One turn of this cam pushes a tool changer's arm shaft out and back. Datum: camshaft axis, x away from the arm, y toward the arm shaft; it turns from x to y.
- Cam lever: pivot -111/-47; roller 24 x 12 on a 105 mm arm, at 37.8° at home; link pin 170/44.
- Link 130 mm. Rocker: pivot -148/15, link pin 37/5, tip at 125 mm.
- Tip: x -57 at home; 115 mm toward -x over cam angles 64 to 145°, back over 211 to 292°, modified sine. No return spring.
- Roller load 4.9 kN (estimate).
- Shaft 32 mm, key 10 x 8 toward x at home, between a 36 mm collar and a hub 27 mm behind it. Roller reaches 12 behind the collar's face.
- Worm wheel around it: recess 161 mm, 19 deep from the collar's face, then bore 80.
- Oil bath, one million changes, 300 a year.

With no spring, the cam must drive the roller both ways, so the track is a closed groove. It is 24.07 mm wide: the roller touches one flank at a time and can roll.

The lever geometry puts the roller's centre 33 mm from the axis at home and 63 mm at full stroke. The outer flank then reaches 75.4 mm. A 160 mm disc leaves a 4.6 mm rim there and still fits inside the 161 mm recess.

The disc is 18 mm thick. The groove takes 13 mm, 1 mm more than the roller, and leaves a 5 mm floor. A 56 mm hub passes through the wheel's 80 mm bore to the next hub.

The key's place puts the keyway on the full-stroke side. On the home side only 1 mm would remain between its corners and the groove.

31CrMoV9 is turned, the groove milled, and the part nitrided, because the flanks carry 4.9 kN on a narrow roller.

The part in OpenSCAD (millimetres):

```openscad
// Face cam.

$fn = 180;

EDGE = 0.5;
CAM_KEY = [10, 8, 80, 5, 3.3];
CAM_X = 212;
CAM_Z = 185;
STROKE = 115;
PLUNGES = [[64, 145, STROKE, 0], [211, 292, -STROKE, 0]];  // cam angle at the start, at the end, travel, share of the time at steady speed
GROOVE_PLAY = 0.035;
LEVER_AT = [101, 232];
ROCKER_AT = [64, 170];
LEVER_ARM = 105;
LEVER_PIN = [170, 44];
ROCKER_ARM = 125;
ROCKER_PIN = [37, 5];
FOLLOWER_D = 24;
LINK = 130;
RING_X = 155;
CAM_BORE = 32;
FACE_CAM = [[160, 18], [56, 9]];  // steps (diameter, length), from z = 0 up
GROOVE_DEPTH = 13;
eps = 0.01;

// The stepped disc and hub with their bore, the outside edges chamfered.
module turned(steps, bore, edge = EDGE) {
    disc = steps[0][0] / 2;
    hub = steps[1][0] / 2;
    inside = bore / 2;
    shoulder = steps[0][1];
    top = shoulder + steps[1][1];

    rotate_extrude()
        polygon([
            [disc - edge, 0], [disc, edge],
            [disc, shoulder - edge], [disc - edge, shoulder],
            [hub, shoulder],
            [hub, top - edge], [hub - edge, top],
            [inside + edge, top], [inside, top - edge],
            [inside, edge], [inside + edge, 0]
        ]);
}

module hub_keyway(bore, key) {
    translate([0, -key[0] / 2, -100])
        cube([bore / 2 + key[4], key[0], 200]);
}

function turn(v, angle) = [
    v.x * cos(angle) - v.y * sin(angle),
    v.x * sin(angle) + v.y * cos(angle)
];

// From 0 to 1, with a stretch at steady speed in the middle.
function modified_sine(t, steady) =
    t <= 0 ? 0 :
    t >= 1 ? 1 :
    t > 0.5 ? 1 - modified_sine(1 - t, steady) :
    let (
        u = min(t / (1 - steady), 0.5),
        ramp = u < 0.125
            ? PI * u - sin(720 * u) / 4
            : 2 + PI * u - 2.25 * sin(60 + 240 * u)
    )
    ((1 - steady) * (ramp - 4 * PI * u) + 4 * PI * t)
        / ((1 - steady) * (4 + PI) + 4 * PI * steady);

function travel(moves, angle, k = 0) =
    k == len(moves) ? 0 :
    let (start = moves[k][0], end = moves[k][1], size = moves[k][2], steady = moves[k][3])
    size * modified_sine((angle - start) / (end - start), steady) + travel(moves, angle, k + 1);

// Where the cam lever's follower lies at a cam angle, in the face cam's plane.
function follower(angle) =
    let (
        lever = [LEVER_AT.x - CAM_X, CAM_Z - LEVER_AT.y],
        rocker = [ROCKER_AT.x - CAM_X, CAM_Z - ROCKER_AT.y],
        swing = acos((RING_X - travel(PLUNGES, angle) - ROCKER_AT.x) / ROCKER_ARM),
        far = rocker + turn(ROCKER_PIN, swing),
        span = far - lever,
        arm = LEVER_PIN,
        spread = acos((span * span + arm * arm - LINK * LINK) / (2 * norm(span) * norm(arm)))
    )
    lever + turn([LEVER_ARM, 0], atan2(span.y, span.x) - spread - atan2(arm.y, arm.x));

// The follower's centre, seen from the turning cam.
function centre(angle) = turn(follower(angle), -angle);

// A point of the face cam's outer (1) or inner (-1) flank.
function groove_flank(angle, side) =
    let (
        along = centre(angle + 0.01) - centre(angle - 0.01),
        across = side * [-along.y, along.x] / norm(along)
    )
    centre(angle) + across * (FOLLOWER_D / 2 + GROOVE_PLAY);

module groove() {
    translate([0, 0, -eps])
        linear_extrude(GROOVE_DEPTH + eps)
            difference() {
                polygon([for (a = [0:359]) groove_flank(a, 1)]);
                polygon([for (a = [0:359]) groove_flank(a, -1)]);
            }
}

difference() {
    turned(FACE_CAM, CAM_BORE);
    hub_keyway(CAM_BORE, CAM_KEY);
    groove();
}
```
